This case is the trailing arm of a floor robot's left drive wheel. Measure from its pivot axis and the motor's front face: x toward the axle, z outboard. The motor, 24.4 across and 30.8 long, lies on the pivot axis inboard, with a centring boss 6.2 across and M3 holes 8.5 off the axis. Gears run at x 16.8 and 33.6 on 2 mm pins; the axle, at x 50.4, runs in a bush 6 across and 6 long. A cover closes the gears at z 12.6, and carries the arm's outboard end on a 6 mm stub on the pivot axis, at z 14.2 to 17.2. The 68 mm tyre lies inboard of z −0.7 and carries 15 N; its wheel is hollow toward the arm, with a middle that ends at z −1.8. The arm pivots in a 28.3 mm hole in a wall at z −22.5 to −19.8, and drops 22 degrees from a slope of 11. A spring pulls it rearward with 14.6 N, 23.9 above the pivot at z 9.3. At full drop it must hold a switch lever home, 0.2 behind the pivot, 20 to 23 above it; the lever's free end is at z −10.7, and the rest lies inboard. 50,000 a year.

Gear case, inboard pivot, spring mast and switch finger are one ABS moulding, so nothing between them needs aligning. The tub follows the gear line with a radius of 16 and a floor of 1.8.

The sleeve round the motor is the inboard pivot: it is 30.4 across, which leaves 1.2 mm to the tyre, and steps down to 28 for the hole in the wall. The bush presses into a boss behind a lip.

The mast ends in an eye 2.4 thick with 1.4 mm round its hole. The spring puts 14.6 / (2 × 1.4 × 2.4) = 2.2 MPa on it, low enough for a load that never rests.

The finger is 1.5 thick and 4.5 wide at its root and 21 long, and its draft thins it to 1.1 at the tip. At full drop its tip would stand 1.8 mm behind the pivot, so it bends 1.6 mm against the lever's end, 19 mm from its root, and presses with about 1.6 N (ABS at 2300 MPa). The switch is thus surely home without taking the arm's force.

CAD program (OpenSCAD, mm):

```openscad
// Left arm case.

$fn = 96;
eps = 0.01;

DRAFT = 0.6;
SMALL_PILOT = 1.75;
SMALL_BOSS = 4.8;
SIDES = [1, -1];  // the motor's two screws, either side of the gear line
MODULE = 0.7;
PINION = 10;
WHEEL = 38;
CENTRES = MODULE * (PINION + WHEEL) / 2;
FACE = 3.2;
LAYER = 3.5;
FIRST_LAYER = 2.2;
CASE_R = 16;
CASE_WALL = 1.7;
CASE_FLOOR = 1.8;
CASE_DEPTH = 12.6;
PIN_D = 2;
PIN_SEAT = 0.6;
PIN_VENT = 1.2;
SHAFT_D = 2.97;
BUSH_D = 6;
BUSH_L = 6;
MOTOR_D = 24.4;
MOTOR_SCREW = 8.5;
M3 = 3;
MOTOR_GRIP = 2.2;  // under the motors' screws
TYRE_D = 68;
ARM_X = 120.7;
ARM_L = 3 * CENTRES;
ARM_TILT = 11;
ARM_DROP = 22;
PIVOT_Z = TYRE_D / 2 + ARM_L * sin(ARM_TILT);
ARM_AXES = [for (k = [0:3]) [k * CENTRES, 0]];
ARM_SCREWS = [[-13.2, 0], [39, 17.6], [39, -17.6]];
SLEEVE_D = 28;
WELL_IN = 101;
SPRING_X = 130;
SPRING_Z = 67.5;
ANCHOR_D = 4.4;  // the eyes that it is hooked in
ANCHOR_T = 2.4;
ANCHOR_HOLE = 1.6;
ANCHOR_Z = SPRING_X - ARM_X - ANCHOR_T / 2;
FINGER_T = 1.5;
FINGER_R = [19.7, 24.2];
FINGER_TIP = -13;
FINGER_FACE = 2;

ARM_EYE = [-ANCHOR_HOLE / 2, SPRING_Z - PIVOT_Z];
MOTOR_SCREWS = [for (s = SIDES) [0, MOTOR_SCREW * s]];

shoulder = WELL_IN + 0.5 - ARM_X;
bush_top = FIRST_LAYER + FACE;
pin_tops = [FIRST_LAYER - 0.1, FIRST_LAYER + LAYER - 0.1];

// How far a drafted wall moves in over this height.
function lean(height, draft = DRAFT) = height * tan(draft);

module at(places) {
    for (p = places) translate([p[0], p[1], 0]) children();
}

// A disc of diameter d at z0, extruded to z1 and narrowing on its way by the draft.
module pad(d, z0, z1, draft = DRAFT) {
    far = d / 2 - lean(abs(z1 - z0), draft);
    translate([0, 0, min(z0, z1)])
        cylinder(h = abs(z1 - z0), r1 = z0 < z1 ? d / 2 : far, r2 = z0 < z1 ? far : d / 2);
}

// A round cutter that runs out past its mouth.
module pocket(d, mouth, floor, draft = DRAFT) {
    pad(d + 2 * lean(eps, draft), mouth - eps * sign(floor - mouth), floor, draft);
}

module hole(d, z0, z1) {
    pocket(d, z0, z1, 0);
}

// A hole that grips at its floor, behind a drafted lead-in.
module press_seat(d, mouth, floor, grip = 3) {
    lead = abs(floor - mouth) - grip;
    hole(d, mouth, floor);
    pocket(d + 2 * lean(lead) + 0.02, mouth, mouth + lead * sign(floor - mouth));
}

module arm_shape(inset) {
    hull() at([ARM_AXES[0], ARM_AXES[3]]) circle(CASE_R - inset);
}

module arm_block(inset, z0, z1, draft = DRAFT) {
    hull() at([ARM_AXES[0], ARM_AXES[3]]) pad(2 * (CASE_R - inset), z0, z1, draft);
}

// Floor, wall and screw columns of the gear case.
module case_tub() {
    difference() {
        union() {
            arm_block(0, 0, CASE_DEPTH, 1);
            at(ARM_SCREWS) pad(SMALL_BOSS + 0.3, 0, CASE_DEPTH, 1);
        }
        difference() {
            arm_block(CASE_WALL - 0.2 - lean(eps, 1), CASE_DEPTH + eps, CASE_FLOOR, 1);
            at(ARM_SCREWS)
                pad(SMALL_BOSS - 0.7 + 2 * lean(CASE_DEPTH - CASE_FLOOR + eps, 1),
                    CASE_FLOOR - eps, CASE_DEPTH + 2 * eps, 1);
        }
    }
}

// Stands upright over the pivot, and ends in the spring's eye.
module arm_mast() {
    x = ARM_EYE[0];
    y = ARM_EYE[1];
    difference() {
        rotate(ARM_TILT) {
            polygon([[6, 12], [0, 19.5], [0, y], [x, y + 1], [-10, y], [-12.5, 7]]);
            translate(ARM_EYE) circle(d = ANCHOR_D);
        }
        arm_shape(1);
    }
}

module finger() {
    length = FINGER_R[1] - FINGER_R[0];
    height = ANCHOR_Z + eps - FINGER_TIP;
    slim = 2 * lean(height);
    rotate(ARM_TILT + ARM_DROP)
        translate([FINGER_FACE - FINGER_T / 2, (FINGER_R[0] + FINGER_R[1]) / 2, ANCHOR_Z + eps])
            mirror([0, 0, 1])
                linear_extrude(height = height, scale = [1 - slim / FINGER_T, 1 - slim / length])
                    square([FINGER_T, length], center = true);
}

module left_arm_case() {
    difference() {
        union() {
            case_tub();
            translate([0, 0, ANCHOR_Z]) linear_extrude(height = ANCHOR_T) arm_mast();
            // turns the wall's draft round under the mast
            intersection() {
                arm_block(-0.15, ANCHOR_Z + eps, 0);
                linear_extrude(height = ANCHOR_Z + eps) arm_mast();
            }
            finger();

            // the sleeve round the motor is the arm's inboard pivot
            pad(SLEEVE_D + 2.4 + 2 * lean(eps, 1), eps, shoulder, 1);
            pad(SLEEVE_D + 0.06 + 2 * lean(eps, 1), shoulder + eps, shoulder - 3.6, 1);

            // the bush lies between this lip and the output gear
            at([ARM_AXES[3]]) {
                pad(9.6, 1, bush_top);
                pad(9.6 + 2 * lean(eps), eps, bush_top - BUSH_L - 0.9);
            }

            // the two pins' bosses and the motor's seat
            for (k = [1, 2]) at([ARM_AXES[k]]) pad(4.8, 1, pin_tops[k - 1], 1);
            at(MOTOR_SCREWS) pad(M3 + 2.8, 1, MOTOR_GRIP, 0);
        }

        // Drafted holes for thread-forming screws.
        at(ARM_SCREWS) pocket(SMALL_PILOT + 2 * lean(3), CASE_DEPTH, CASE_FLOOR);

        rotate(ARM_TILT) at([ARM_EYE]) hole(ANCHOR_HOLE, ANCHOR_Z, CASE_DEPTH);
        pocket(MOTOR_D + 1, shoulder - 3.6, 0, 1);

        at([ARM_AXES[3]]) {
            press_seat(BUSH_D - 0.04, bush_top, bush_top - BUSH_L);
            hole(SHAFT_D + 1, -3, 0);
        }

        at([ARM_AXES[1]]) hole(PIN_D - 0.03, PIN_SEAT, FIRST_LAYER);
        at([ARM_AXES[2]]) press_seat(PIN_D - 0.03, pin_tops[1], PIN_SEAT);
        at([ARM_AXES[1], ARM_AXES[2]]) hole(PIN_VENT, 0, FIRST_LAYER);

        hole(6.2 + 0.1, 0, MOTOR_GRIP + eps);
        at(MOTOR_SCREWS) hole(M3 + 0.3, 0, MOTOR_GRIP + eps);
    }
}

left_arm_case();
```
